This is the lower half of a lift-off carousel that carries sample tubes round beside an analyzer. A rack above steadies the tubes higher up.

Datum: turntable axis and the top of its hub; sizes in mm.

- Hub Ø70, with a spigot Ø16 × 10. A Ø3 pin, 26 out, stands 7 high and sets the angle.
- 24 round-bottomed tubes, 13 × 100, on radius 73; the first 10.15° from the pin.
- Rack: its skirt rests at height 13, radius 84.7 to 86.7. Three 2.9 tapping screws from below at radius 45, at 60°, 180° and 300° from the pin; its bosses end at height 2.5.
- The analyzer's wall is 91.7 from the axis; a steel cover lies 4 below the hub's top.
- Full tubes weigh 0.4 kg.
- Users fit it without looking; spills must drain.
- 400 a year for five years.

Twenty-four equal cups in a light dish are a natural moulding, and 2,000 trays carry the tool. ABS is stiff enough for 0.4 kg and easy to wash.

The dish is 176 mm across, nearly 4 mm clear of the analyzer, with walls near 2.5 mm and inside corners rounded by 1.25 mm. Its rim rises 13 mm to carry the rack's skirt.

Each tube's round end settles in a 10 mm hole, which centres it. A cup round it, 10 mm deep and 13.4 mm wide at its foot, keeps the tube upright until the rack takes over. Cups 16.4 mm across leave 2.7 mm between neighbours.

A seated tube closes its hole, and what runs over the cup would find no outlet in the floor outside. So each hole has a slot through the floor, 3 mm wide, running toward the axis to 11 mm from the hole's centre. It passes under the cup's wall, which ends 8.2 mm out, and so drains both cup and dish onto the steel cover, 27 mm clear of the hub.

A sleeve 11 mm high fits the spigot with 0.1 to 0.25 mm of play. For fitting by feel, the pin's hole, 3.2 mm wide at the top and 3.3 mm lower down, opens below into a 45° funnel 11.5 mm wide. If the pin misses the funnel, the tray stands visibly aslant.

All walls have draft, so the tray leaves the mould straight.

The model, in CadQuery:

```python
"""Carousel tray."""

import math
import cadquery as cq

SWING_AT = (64.5, 109.5)
REACH = 100
TABLE_AT = (-89, 116)
PLACES = 24
TUBE_R = 73
CAROUSEL_D = 176
CAROUSEL_WALL = 2.5
CAROUSEL_R = CAROUSEL_WALL / 2  # the inside corners of tray and rack
TRAY_H = 13
CAROUSEL_SCREW_R = 45
CAROUSEL_SPIGOT = 16
KEY_R = 26
KEY_PIN = (3, 12)
KEY_FUNNEL = 11.5
KEY_BOSS_H = 7
SEAT_D = 10
TUBE_CUP = (16.4, 13.4, 10)
TUBE_DRAIN = (11, 3.1)  # from the hole's centre toward the axis; its width at the underside


def tan(angle):
    return math.tan(math.radians(angle))


def polar(r, angle, about=(0, 0)):
    return about[0] + r * math.cos(math.radians(angle)), about[1] + r * math.sin(math.radians(angle))


def level(z):
    return cq.Workplane("XY", origin=(0, 0, z))


def peg(z, points, d, height, taper):
    """Round bosses that rise from their places."""
    return level(z).pushPoints(points).circle(d / 2).extrude(height, taper=taper)


def holes(z, points, d, depth, taper):
    """Holes that sink from their places."""
    return level(z).pushPoints(points).circle(d / 2).extrude(-depth, taper=taper)


GAP = math.dist(SWING_AT, TABLE_AT)
TABLE_ANGLE = math.degrees(math.atan2(TABLE_AT[1] - SWING_AT[1], TABLE_AT[0] - SWING_AT[0]) + math.acos((GAP**2 + REACH**2 - TUBE_R**2) / (2 * GAP * REACH))) - 360
PICK = cq.Vector(*polar(REACH, TABLE_ANGLE, SWING_AT)) - cq.Vector(*TABLE_AT)
TUBE_PHASE = math.degrees(math.atan2(PICK.y, PICK.x)) % (360 / PLACES)
TUBE_PLACES = [polar(TUBE_R, TUBE_PHASE + k * 360 / PLACES) for k in range(PLACES)]
CAROUSEL_SCREWS = [polar(CAROUSEL_SCREW_R, a) for a in (60, 180, 300)]

r, w, hub = CAROUSEL_D / 2, CAROUSEL_WALL, CAROUSEL_SPIGOT / 2
tray = (
    cq.Workplane("XZ")
    .polyline([
        (r - 1.3, 0), (r - 0.3, 1), (r, TRAY_H), (r - w + 0.2, TRAY_H), (r - w - 0.2, w),
        (hub + 2.3, w), (hub + 2.1, 11), (hub + 0.1, 11), (hub + 0.25, 0),
    ])
    .close()
    .revolve(360, (0, 0, 0), (0, 1, 0))
    .edges(cq.selectors.BoxSelector((-1, -1, w - 0.1), (1, 1, w + 0.1)))
    .fillet(CAROUSEL_R)
)

cup, bore, depth = TUBE_CUP
mouth = bore + 2 * depth * tan(0.6)
tray = (
    tray.union(peg(w, TUBE_PLACES, cup, depth, 0.6))
    .cut(holes(w + depth, TUBE_PLACES, mouth, depth, 0.6))
    .cut(holes(w + depth, TUBE_PLACES, mouth + 1, 1, 30))
    .cut(holes(w, TUBE_PLACES, SEAT_D, w, 1))
)

# A seated tube closes its hole, so a slot, moulded from below, drains cup and dish under the cup's wall
length, width = TUBE_DRAIN
tray = tray.cut(
    level(0)
    .polarArray(TUBE_R - length / 2, TUBE_PHASE, 360, PLACES)
    .rect(length, width)
    .extrude(w + 0.5, taper=1)
)

# A funnel leads the key into its hole; further off, the carousel stands plainly aslant on the key
key = [(KEY_R, 0)]
tray = (
    tray.union(peg(w, key, KEY_FUNNEL + 1.5, KEY_BOSS_H - w, 35))
    .cut(peg(0, key, KEY_PIN[0] + 0.45, KEY_BOSS_H, 1))
    .cut(peg(0, key, KEY_FUNNEL, (KEY_FUNNEL - KEY_PIN[0]) / 2, 45))
    .cut(holes(w, CAROUSEL_SCREWS, 3.3, w, 1))
)

result = tray
```
